One bolt holds the pulley of a belt tensioner on its aluminium arm.

- Under the head come a 1 mm steel dust shield with a 10.5 mm hole, then the inner ring of a bearing, 12 mm wide, 17 mm in the bore and 24.4 mm across, then the arm's shoulder.
- From the shoulder the arm has an M10 x 1.5 thread, 18 mm deep. In front of the shoulder the hole is 10.5 mm and plain, through an 11 mm long spigot on which the ring sits.
- The head sits in the shield's dish: 27 mm across at the floor, 4 mm deep. It must not stand out of the dish.
- The belt loads the pulley with up to 1.2 kN across the bolt. The ring must not creep on the shoulder, and the joint must stay tight while the engine shakes it.
- Salt and damp, -40 to 120 C.
- 100,000 a year, driven by machine.

An M10 x 30 bolt reaches 17 mm into the aluminium, 1.7 times its diameter and 1 mm short of the thread's end. The other 13 mm pass through shield and ring and are free to stretch, which helps the joint to stay tight.

Tightened to 30 Nm it clamps with about 30 / (0.2 x 0.010) = 15 kN. At a friction of 0.15 that holds 2.2 kN, against the belt's 1.2 kN. The free 13 mm stretch by only about 0.016 mm at 15 kN, so settling of the faces can slacken the joint. The thread therefore also gets thread-locking compound, which keeps the bolt from turning.

The head is 21 mm across, so it covers 2 mm of the 3.7 mm wide face of the ring, and 3.5 mm high, 0.5 mm below the dish's edge. A head so wide and low leaves little for a spanner to grip, so it is driven from inside, by a six-lobe socket of size 40, 3.2 mm deep. The solid shank below lets the socket take nearly the whole head.

The bolt is cold headed from 23MnB4, hardened and zinc plated. A 1 mm chamfer starts it in the thread.

CAD program (FreeCAD, mm):

```python
"""Pulley bolt."""

from math import cos, radians, sin

import FreeCAD as App
import Part
from FreeCAD import Vector

BOLT_HEAD_D, BOLT_HEAD_H = 21, 3.5
BOLT_D = 10
BOLT_L = 30
SOCKET_POINTS, SOCKET_ROOTS, SOCKET_DEPTH = 6.75, 4.85, 3.2  # ISO 10664 size 40


def polar(r, angle):
    return r * cos(radians(angle)), r * sin(radians(angle))


def socket_points(z):
    mean, lobe = (SOCKET_POINTS + SOCKET_ROOTS) / 4, (SOCKET_POINTS - SOCKET_ROOTS) / 4
    return [Vector(*polar(mean + lobe * cos(radians(6 * a)), a), z) for a in range(0, 360, 5)]


def line(x1, z1, x2, z2):
    return Part.LineSegment(Vector(x1, 0, z1), Vector(x2, 0, z2)).toShape()


def quarter_arc(x, z, radius, start):
    """Quarter circle in the XZ plane around (x, z)."""
    offsets = [polar(radius, start + a) for a in (0, 45, 90)]
    return Part.Arc(*[Vector(x + dx, 0, z + dz) for dx, dz in offsets]).toShape()


r = BOLT_D / 2
head_r = BOLT_HEAD_D / 2
profile = Part.Wire([
    line(0, -BOLT_L, r - 1, -BOLT_L),
    line(r - 1, -BOLT_L, r, 1 - BOLT_L),
    line(r, 1 - BOLT_L, r, -0.25),
    quarter_arc(r + 0.25, -0.25, 0.25, 90),
    line(r + 0.25, 0, head_r - 0.4, 0),
    quarter_arc(head_r - 0.4, 0.4, 0.4, 270),
    line(head_r, 0.4, head_r, BOLT_HEAD_H - 1.2),
    quarter_arc(head_r - 1.2, BOLT_HEAD_H - 1.2, 1.2, 0),
    line(head_r - 1.2, BOLT_HEAD_H, 0, BOLT_HEAD_H),
    line(0, BOLT_HEAD_H, 0, -BOLT_L),
])
bolt = Part.Face(profile).revolve(Vector(0, 0, 0), Vector(0, 0, 1), 360)

outline = Part.BSplineCurve()
outline.interpolate(Points=socket_points(BOLT_HEAD_H - SOCKET_DEPTH), PeriodicFlag=True)
socket = Part.Face(Part.Wire([outline.toShape()])).extrude(Vector(0, 0, SOCKET_DEPTH))

result = bolt.cut(socket)
Part.show(result)
```
